The sheet covers of a floor robot screw to small tabs along the edges of its horizontal frame plates. Please design one tab for all places.

The cover's inner face stands 6 mm outside the plate's edge. Most plates are 4 mm thick; one, which carries two of the tabs, is 8 mm. At each place the edge has a tongue 16 wide that sticks out 5.5 mm, to locate the tab. The cover's screw is an M6 with its axis 36 mm from the plate's far face, measured along the cover (40 mm on the 8 mm plate), and its end reaches 6.4 mm behind the cover's inner face. Some tabs hang down and others stand up.

A person leaning on the cover can put 300 N on one screw. Beside four of the hanging tabs an ultrasonic head, 23 mm across, sits in the cover. Its axis is 66 mm from the plate's far face, and 20 mm (two places) or 30 mm (two places) to the side of the tab's middle. Nothing else is near. Twenty go on each machine, so we need 4,000 a year, and the welder shouldn't have to measure.

With 4,000 to weld, locating counts for more than material. The tab is a flat 40 × 50 blank of 6 mm S235, cut by laser. A notch 16.2 wide and 4 deep in its root edge drops over the plate's tongue, so the tab finds its own place with 0.1 mm of play each side. On the 8 mm plate the notch takes only half the tongue's thickness, but its floor still sets the screw 32 mm from the plate's near face.

The thickness fills the 6 mm between plate edge and cover. It also gives the tapped M6 hole one diameter of thread, so no nut is needed behind the cover. The outline is symmetrical, so the same piece hangs or stands.

At the notch's end, 300 N acts on a 32 mm lever: 9.6 N·m on 240 mm³ gives 40 MPa. The 4 mm plate behind the weld is the weaker side, at 10.2 N·m / 107 mm³ = 96 MPa. That is why the tab is 40 wide and not just as wide as its screw needs. The free corners are rounded to 8 mm, which leaves 5.8 mm to the nearest ultrasonic head.

The part in OpenSCAD (millimetres):

```openscad
// Cover tab.

$fn = 96;

PLATFORM_T = 4;
TAB_T = 6;
TAB_W = 40;
TAB_H = 50;
TAB_HOLE = 36;
TONGUE_W = 16;

corner_r = 8;
hole_d = 6;
slot_w = TONGUE_W + 0.2;
eps = 0.01;

module outline() {
    hull() {
        translate([0, -TAB_W / 2])
            square([TAB_H - corner_r, TAB_W]);
        for (side = [-1, 1])
            translate([TAB_H - corner_r, side * (TAB_W / 2 - corner_r)])
                circle(r = corner_r);
    }
}

translate([0, 0, -TAB_T])
    linear_extrude(height = TAB_T)
        difference() {
            outline();
            // Tongue slot
            translate([-eps, -slot_w / 2])
                square([PLATFORM_T + eps, slot_w]);
            // Screw hole
            translate([TAB_HOLE, 0])
                circle(d = hole_d);
        }
```
